- A corner piece of a drone's protective cage, where three carbon tubes meet.
- Tubes: 3 mm outside, 2 mm inside, cut square.
- Seen from outside the cage, two of them are 110° apart and the third lies 125° from each. All three dip 10.5° inward from the corner's tangent plane.
- It serves several corners. Each tube's true direction differs from these by up to 3°, so the two that are 110° apart here stand at 107° to 116°.
- It touches walls first: up to 100 N in a knock at 3 m/s.
- The tubes must hold in flight and in knocks, yet a crew must be able to pull a broken one out and push in a new one by hand, without glue.
- Dry, dusty plant, 0 to 40 °C.
- Weight counts, as there are 24 in each cage: 48,000 a year.

The piece has to grip, give and take blows, so it is a hard polyurethane, TPU of Shore 72 D. A rigid plastic could not take up the 3° by which a tube's direction differs from its socket's, and would crack where a tube levers on it.

Each socket is 2.8 mm, 0.2 mm tight on the tube, and grips over 6 mm; whether a hand can still pull the tube out is to be tested. Its mouth is countersunk to 3.8 mm, so that a square-cut tube finds its way in. The sockets end 2.2 mm short of the centre, so the tubes do not meet.

Three arms, 7 mm wide, leave 2.1 mm beside each socket. The body is 7.4 mm thick and crowned on its outer face, so it slides along a wall. A small lobe fills each gap between the arms.

At 48,000 a year it is injection moulded, solid, in a plain two-part mould. The three dipping sockets are then drilled and countersunk.

The model, in OpenSCAD:

```openscad
// Node.

$fn = 96;

opening = 110;
dip = 10.5;
NODE_R = 8.6;
NODE_H = 7.6;
NODE_LOBE = 7;
// sockets 0.2 tight on the rods, with a countersunk mouth
NODE_SEAT = 2.2;
NODE_BORE = 2.8;
NODE_MOUTH = -0.9;
NODE_LEAD = 3.8;
ARC_STEPS = 20;

function polar(r, angle) = r * [cos(angle), sin(angle)];

// The closed line through a plan's corners [point, radius] (anticlockwise), rounded by their radii and drawn in by inset.
function outline(plan, inset = 0) = [
    for (k = [0 : len(plan) - 1])
        let (n = len(plan),
             p = plan[k][0],
             a = p - plan[(k + n - 1) % n][0],
             b = plan[(k + 1) % n][0] - p,
             heading = atan2(a.y, a.x),
             turn = atan2(cross(a, b), a * b),
             r = sign(turn) * plan[k][1],
             centre = p + polar(r / cos(turn / 2), heading + turn / 2 + 90))
        for (i = [0 : ARC_STEPS])
            centre + polar(r - inset, heading - 90 + turn * i / ARC_STEPS)
];

// A drafted solid of that plan, from one [height, inset] to another.
module tub(plan, low, high) {
    bottom = outline(plan, low[1]);
    top = outline(plan, high[1]);
    n = len(bottom);
    polyhedron(
        points = concat([for (p = bottom) [p.x, p.y, low[0]]],
                        [for (p = top) [p.x, p.y, high[0]]]),
        faces = concat([[for (i = [0 : n - 1]) i]],
                       [[for (i = [n - 1 : -1 : 0]) n + i]],
                       [for (i = [0 : n - 1]) [i, n + i, n + (i + 1) % n]],
                       [for (i = [0 : n - 1]) [i, n + (i + 1) % n, (i + 1) % n]]),
        convexity = 6);
}

// The planes that face along a node's three sockets.
module node_axes() {
    for (a = [0, 180 - opening / 2, 180 + opening / 2])
        translate([0, 0, NODE_MOUTH + NODE_R * sin(dip)])
            rotate([0, 90 + dip, a])
                children();
}

// Three arms with a small lobe between each pair.
module node_body() {
    ways = [0, 180 - opening / 2, 180 + opening / 2, 360];
    flank = atan(NODE_LOBE / 2 / NODE_R);
    tip = norm([NODE_R, NODE_LOBE / 2]);
    plan = [
        for (k = [0 : 2])
            let (a = ways[k], b = ways[k + 1], gap = (b - a) / 2)
            each [[polar(tip, a - flank), 1.5],
                  [polar(tip, a + flank), 1.5],
                  [polar(6.4, a + gap * 0.64), 0.5],
                  [polar(7.6, a + gap), 1.2],
                  [polar(6.4, b - gap * 0.64), 0.5]]
    ];
    intersection() {
        tub(plan, [-NODE_H / 2, 0], [NODE_H / 2, 0.2]);
        rotate_extrude()
            polygon([[0, -5], [11, -5], [11, 1.6], [4.5, NODE_H / 2 - 0.2], [0, NODE_H / 2 - 0.2]]);
    }
}

// How far along its axis a socket opens.
mouth = round(NODE_R / cos(dip) * 10) / 10;
r = NODE_BORE / 2;
lead = NODE_LEAD / 2;

difference() {
    node_body();
    node_axes()
        rotate_extrude()
            polygon([[0, NODE_SEAT], [r, NODE_SEAT], [r, mouth - lead + r], [lead + 1, mouth + 1], [0, mouth + 1]]);
}
```
